Two cylinders on our digger's boom are each held by a pin like this, so we need 120 a year.

Start from the boom's outer face on the collar side. The boom is 110 wide. Its reamed 25 mm bores, lengthened by sleeves, support the pin everywhere except the middle 42 mm, where the cylinder's eye, 40 wide, sits. On the collar side a 24 long collar is welded to the boom, at whatever turn you ask for. An M8 bolt crosses it 15 from the face and keeps the pin from turning or sliding.

The cylinder pushes with 50 kN, and its eye rocks on the pin. Grease has to reach the middle of the eye from an M10 × 1 nipple on the far end. The joint works in gritty water. A fitter must be able to draw the pin on site.

With the load spread over the 42 mm gap, bending is about 50,000 × 42 / 8 = 262 kN mm. On a 24.92 pin with a 9 mm grease bore that is 176 MPa, and shear in the bored half is about 59. Hardened and tempered 42CrMo4 carries this.

The pin is 136 long: through the boom, 1 out at the nipple's end and 25 into and past the collar. It runs 0.08 loose in the bores, so it can be drawn.

The grease bore comes in from the nipple's end only, just past the middle, and a 4 mm hole leads out to one side. That hole would start a crack where bending is highest. I therefore drill it in line with the cross bolt's 8.5 hole; the collar is welded so that both lie square to the cylinder's push, where bending is nil.

It is turned, drilled, induction hardened against grit, ground and zinc plated.

CAD program (CadQuery, mm):

```python
"""Boom pin."""

import cadquery as cq

PIN_D = 25
PIN_PLAY = 0.08
COLLAR_L = 24
COLLAR_BOLT = 15
NIPPLE_D, NIPPLE_PITCH, NIPPLE_DEPTH = 10, 1, 8
BOOM_W = 110


def grease_hole(depth, at):
    """The nipple's fine thread, and the drilling under it."""
    r, core = NIPPLE_D / 2, (NIPPLE_D - NIPPLE_PITCH) / 2
    return (
        cq.Workplane("XZ", origin=at)
        .polyline([(0, 0), (r, 0), (r, NIPPLE_DEPTH), (core, NIPPLE_DEPTH), (core, depth), (0, depth + 0.6 * core)])
        .close()
        .revolve(360, (0, 0), (0, 1))
    )


span = BOOM_W

r, top, end = (PIN_D - PIN_PLAY) / 2, COLLAR_L + 1, -span - 1
# Where the grease leaves a pin: at the middle of its span
grease = -span / 2

result = (
    cq.Workplane("XY", origin=(0, 0, end))
    .circle(r)
    .extrude(top - end)
    .faces("<Z or >Z")
    .edges()
    .chamfer(1)
    .cut(grease_hole(grease - end + 4, (0, 0, end)))
    .cut(cq.Workplane("YZ", origin=(0, 0, COLLAR_BOLT)).circle(8.5 / 2).extrude(PIN_D, both=True))
    .cut(cq.Workplane("YZ", origin=(0, 0, grease)).circle(4 / 2).extrude(PIN_D))
)
```
